A small camera sits between two round posts at a drone's nose, held by one piece on each side. The same piece should serve left and right. Datum: the post's axis, at the height of the camera's pivot.

- The post is 5 mm in diameter. The piece goes on from its end, before the top deck is fitted.
- The camera's side face is 6.7 mm inboard of the datum. Its M2 thread, 3.5 mm deep, is the pivot, 6.5 mm ahead.
- The camera's body is 19 mm square and ends 4.5 mm behind the pivot. A plug 10 mm wide sits on its back, centred across the width.
- The pilot sets the tilt by hand from level to 45° up, where it must stop. It must stay put in flight.
- Room: 11 mm up to the deck, 16 mm down.
- Crashes and motor vibration reach the camera.
- 6,000 a year. The shop can't print soft plastics.

Crashes and vibration ask for a soft, tough material, and with printing ruled out that means moulded TPU. The mould parts on the inner face, and walls lean 1° for release.

A sleeve with a 4.7 mm bore grips the 5 mm post over 22 mm of height, so it needs no screw. A web joins it to a 3 mm side plate, and two pockets from inside keep the web from being a thick lump.

The M2 screw is both pivot and clamp. A 6 mm boss, 0.4 mm high, is the only face that presses on the camera's side, so friction holds the tilt. The web is recessed for the screw's head.

Behind the camera a wedge with 45° flanks stands 3 mm inward. The flanks, rounded at the point, meet 6.4 mm behind the pivot (4.5/cos 45°), so the camera's flat back lands on a flank at 45°. It stays clear of the plug. The shape is the same above and below the pivot, so turned over it fits the other side.

CAD program (CadQuery, mm):

```python
"""Camera cheek."""

from math import atan2, cos, hypot, radians, sin, tan
import cadquery as cq

M2_CLEAR = 2.4
NOSE_POST = (16.2, -90)
POST_D = 5
DRAFT = 1
CHEEK_X, CHEEK_T, SLEEVE_R, POST_GRIP = 9.9, 3, 4, 0.3
CHEEK_H, CHEEK_NOSE, CHEEK_NOSE_H, CHEEK_SHOULDER, WEB_END = 22, 13, 10, 6.5, 9
CAMERA_W = 19
PIVOT_AHEAD = 6.5
PIVOT_BOSS_D = 6
PIVOT_RECESS_D = 4.2
CAMERA_BACK = 4.5
CORE_Y, CORE_Z, CORE = -5.2, 6, (4.2, 4.4, 2.6)  # the web is cored out from inside
TILT_LIMIT, TILT_STOP_L, TILT_STOP_H = 45, 4, 3  # a wedge behind the camera ends its tilt either way


def other_end(points):
    return [(x, -y) for x, y in reversed(points)]


def post_clip(height):
    """A sleeve for a nose standoff, on z, webbed to a side plate on its -x side. It is the same either way up."""
    inner = CHEEK_X - NOSE_POST[0]
    outer = inner + CHEEK_T
    front = atan2(-WEB_END, outer) + atan2((hypot(outer, WEB_END) ** 2 - SLEEVE_R ** 2) ** 0.5, SLEEVE_R)
    rear = radians(90 - DRAFT)
    a, b = [(SLEEVE_R * cos(t), SLEEVE_R * sin(t)) for t in (front, rear)]
    return (
        cq.Workplane("XY", origin=(0, 0, -height / 2))
        .moveTo(*b)
        .lineTo(inner, b[1] + (b[0] - inner) * tan(radians(DRAFT)))
        .lineTo(inner, -WEB_END)
        .lineTo(outer, -WEB_END)
        .lineTo(*a)
        .threePointArc((SLEEVE_R, 0), b)
        .close()
        .extrude(height)
    )


inner = CHEEK_X - NOSE_POST[0]
plate = cq.Plane(origin=(inner, 0, 0), xDir=(0, 1, 0), normal=(1, 0, 0))
side = [(SLEEVE_R - 1, CHEEK_H / 2), (-CHEEK_SHOULDER, CHEEK_H / 2), (-CHEEK_NOSE, CHEEK_NOSE_H / 2)]

# the web ends with the plate's sloping nose
web_end = (
    cq.Workplane(plate)
    .polyline([(2 * SLEEVE_R, CHEEK_H / 2), *side[1:], *other_end(side[1:]), (2 * SLEEVE_R, -CHEEK_H / 2)])
    .close()
    .extrude(2 * NOSE_POST[0], taper=DRAFT)
)
cheek = post_clip(CHEEK_H).intersect(web_end)
cheek = cheek.union(
    cq.Workplane(plate).polyline(side + other_end(side)).close().extrude(CHEEK_T, taper=DRAFT)
)
cheek = cheek.cut(cq.Workplane("XY").circle((POST_D - POST_GRIP) / 2).extrude(CHEEK_H / 2, both=True))

core = (
    cq.Sketch()
    .push([(CORE_Y, CORE_Z), (CORE_Y, -CORE_Z)])
    .rect(*CORE[:2])
    .reset()
    .vertices()
    .fillet(1)
    .reset()
)
cheek = cheek.cut(cq.Workplane(plate).placeSketch(core).extrude(CORE[2], taper=DRAFT))

boss = cq.Workplane(plate).center(-PIVOT_AHEAD, 0).circle(PIVOT_BOSS_D / 2).extrude(-(CHEEK_X - CAMERA_W / 2))
pivot = cq.Workplane(plate).center(-PIVOT_AHEAD, 0).circle(M2_CLEAR / 2).extrude(1.5 * CHEEK_T, both=True)
recess = cq.Solid.makeCone(
    PIVOT_RECESS_D / 2,
    PIVOT_RECESS_D / 2 + 0.15,
    2 * SLEEVE_R,
    pnt=cq.Vector(inner + CHEEK_T, -PIVOT_AHEAD, 0),
    dir=cq.Vector(1, 0, 0),
)
cheek = cheek.union(boss).cut(pivot).cut(cq.Workplane(obj=recess))

apex, flank = CAMERA_BACK / cos(radians(TILT_LIMIT)) - PIVOT_AHEAD, TILT_STOP_L / tan(radians(TILT_LIMIT))
wedge = (
    cq.Sketch()
    .polygon([(apex, 0), (apex + TILT_STOP_L, -flank), (apex + TILT_STOP_L, flank), (apex, 0)])
    .vertices()
    .fillet(0.6)
    .reset()
)
cheek = cheek.union(cq.Workplane(plate).placeSketch(wedge).extrude(-TILT_STOP_H, taper=DRAFT))

result = cheek
```
